Inside an aircraft's fin, one rib lies level just above the tail boom. It spaces the two skins and forms the floor for foam that is poured in above it.

Distances run aft from the rib's front end.

- Room between the skins: a streamlined outline, 27.7 mm wide at 117 mm and 17.8 mm wide at 299 mm, where the fin's post crosses. The post leans 26 degrees aft, and the fin's front edge sweeps back about 2.7 mm for each millimetre of height. The skins are 0.8 mm plastic, bonded on.
- Above the rib, from 153 to 260 mm, stands a servo's bay with an open foot. Its walls end 0.8 mm above the rib, and a bead of sealant closes that gap to keep the foam out.
- The servo's lead, 4 mm thick with a 10 mm plug, comes up from the boom into that bay.
- Loads are light: foam pressure while it sets, and skins pressed by hand.
- Each aircraft has two fins, so 80 are needed a year.

Light loads and a flat shape point to aircraft plywood, laser-cut and sealed. At 4 mm thick its edge gives the thin skins a fair width of glue.

The outline follows the skins' inner faces at the rib's top, and ends square, with its lower edge at the post. Toward the fin's tip the front edge closes in on the post, so the rib is pushed that way until it stops. It must be held there while its glue sets, as nothing else keeps it from slipping toward the boom.

One slot lets the lead through. It is 14 mm wide, so the 10 mm plug passes without being taken off, and 90 mm long, from 163 to 253 mm. That keeps it wholly under the servo's bay: foam poured round the bay finds only closed plywood.

The slot's length also saves a little mass. Beside it the plywood is at its narrowest near the rear end, at 246 mm, where the slot's corners begin to round: the rib is 24.0 mm wide there, and about 5.0 mm remains on each side. That is enough to keep the skins apart.

The model, in FreeCAD:

```python
"""Fin rib 1. y runs aft from the aircraft's nose, and the rib's front end lies at y = 2447.5; z = 0 is the middle of its thickness."""

import math
import FreeCAD as App
import Part
from FreeCAD import Vector

BOND = 0.12  # glue line on a formed skin
PANEL = 4
SURFACE_CHORD, SURFACE_HALF, EDGE_HALF, HINGE_V = 75, 12, 0.7, 0.85
WEB_Y = -17
WEB_T = 4
TAIL_WALL = 0.8
FIN_ROWS = [(520, 2540, 21), (555, 2476, 26), (590, 2408, 29), (618, 2386, 29.5), (646, 2412, 29.5), (675, 2484, 29.5), (715, 2552, 29.5), (800, 2666, 28), (895, 2786, 21)]
FIN_TE = 2840
FIN_TE_Z = 665
FIN_SWEEP = 26
RUDDER_CHORD = 66
RUDDER_HALF = 7.5
FIN_RIB_Z = 658


def steps(a, b, count):
    return [a + (b - a) * k / (count - 1) for k in range(count)]


def faired(rows, station):
    """The row at any station, on smooth curves through the given rows."""
    def slope(j, i):
        m = max(1, min(len(rows) - 2, j))
        a, b, c = rows[m - 1:m + 2]
        p, q = (b[i] - a[i]) / (b[0] - a[0]), (c[i] - b[i]) / (c[0] - b[0])
        return p + (q - p) * (2 * rows[j][0] - a[0] - b[0]) / (c[0] - a[0])

    k = max(0, min(len(rows) - 2, sum(r[0] <= station for r in rows) - 1))
    a, b = rows[k], rows[k + 1]
    h = b[0] - a[0]
    t = (station - a[0]) / h
    return [a[i] + t * t * (3 - 2 * t) * (b[i] - a[i]) + t * (1 - t) * h * ((1 - t) * slope(k, i) - t * slope(k + 1, i)) for i in range(1, len(a))]


def where(rising, low=0.0, high=1.0):
    """Where a rising function passes zero."""
    for _ in range(24):
        middle = (low + high) / 2
        low, high = (middle, high) if rising(middle) < 0 else (low, middle)
    return middle


def closed(*runs):
    """A flat face bounded by runs of points: each run is a smooth curve, and straight lines join the runs."""
    edges = []
    for run, following in zip(runs, runs[1:] + runs[:1]):
        if len(run) > 1:
            curve = Part.BSplineCurve()
            curve.interpolate(Points=run, Parameters=[float(k) for k in range(len(run))])
            edges.append(curve.toShape())
        if (run[-1] - following[0]).Length > 1e-6:
            edges.append(Part.LineSegment(run[-1], following[0]).toShape())
    return Part.Face(Part.Wire(edges))


def foil(v, chord, thick, camber=0, flap=SURFACE_CHORD, hinge_half=SURFACE_HALF, edge=EDGE_HALF):
    """A point on one side of an airfoil, as distance and height: a round nose, a faired middle and a straight wedge behind the hinge."""
    crest, hinge, wedge = 0.3 * chord, chord - flap, (hinge_half - edge) / flap
    if v >= HINGE_V:
        aft = flap * (v - HINGE_V) / (1 - HINGE_V)
        return hinge + aft, hinge_half - wedge * aft
    s = hinge * (1 - math.cos(v / HINGE_V * math.pi / 2))
    if s < crest:
        x = s / chord
        half = thick / 2 * (2.969 * math.sqrt(x) - 1.26 * x - 3.516 * x ** 2 + 2.843 * x ** 3 - 1.015 * x ** 4)  # NACA four-digit nose
    else:
        u = (s - crest) / (hinge - crest)
        half = thick / 2 + (hinge_half - thick / 2) * u * u * (3 - 2 * u) - wedge * (hinge - crest) * u * u * (u - 1)
    return s, half + camber * chord * 6.75 * (s / hinge) * (1 - s / hinge) ** 2


def fin_edge(z):
    return FIN_TE + (z - FIN_TE_Z) * math.tan(math.radians(FIN_SWEEP))


def fin_point(z, v, side, depth=0):
    """A point of a fin that stands on the middle plane."""
    le, thick = faired(FIN_ROWS, z)
    le += depth * math.hypot(1, (faired(FIN_ROWS, z + 10)[0] - faired(FIN_ROWS, z - 10)[0]) / 20)
    s, h = foil(v, fin_edge(z) - le, thick - 2 * depth, 0, RUDDER_CHORD, RUDDER_HALF - depth, EDGE_HALF - depth)
    return Vector(side * h, le + s, z)


def side_line(point, station, up, depth=0, end=None):
    """One side of an airfoil from its nose to its trailing edge, or to y = end."""
    last = 1 if end is None else where(lambda v: point(station, v, up, depth).y - end)
    return [point(station, v, up, depth) for v in steps(0, last, 21)]


def airfoil(point, station, depth=0, end=None):
    return closed(side_line(point, station, 1, depth, end)[::-1], side_line(point, station, -1, depth, end))


def window(low, high, width, radius):
    hole = Part.makeBox(width, high - low, 2 * PANEL, Vector(-width / 2, low, -PANEL))
    return hole.makeFillet(radius, [e for e in hole.Edges if e.BoundBox.ZLength > PANEL])


def flat(thickness, outline, *cutouts):
    upper = outline.extrude(Vector(0, 0, thickness / 2))
    lower = outline.extrude(Vector(0, 0, -thickness / 2))
    plate = upper.fuse(lower).removeSplitter()
    for cutout in cutouts:
        plate = plate.cut(cutout)
    return plate


def post_front(z):
    return fin_edge(z) - RUDDER_CHORD + (WEB_Y - WEB_T - 0.1) / math.cos(math.radians(FIN_SWEEP))


def make_fin_rib():
    """Rib 1 lies ahead of the post."""
    low, high = FIN_RIB_Z - PANEL / 2, FIN_RIB_Z + PANEL / 2
    outline = airfoil(fin_point, high, TAIL_WALL + BOND, post_front(low))
    return flat(PANEL, outline.translated(Vector(0, 0, -high)), window(2610, 2700, 14, 6))


result = make_fin_rib()
Part.show(result)
```
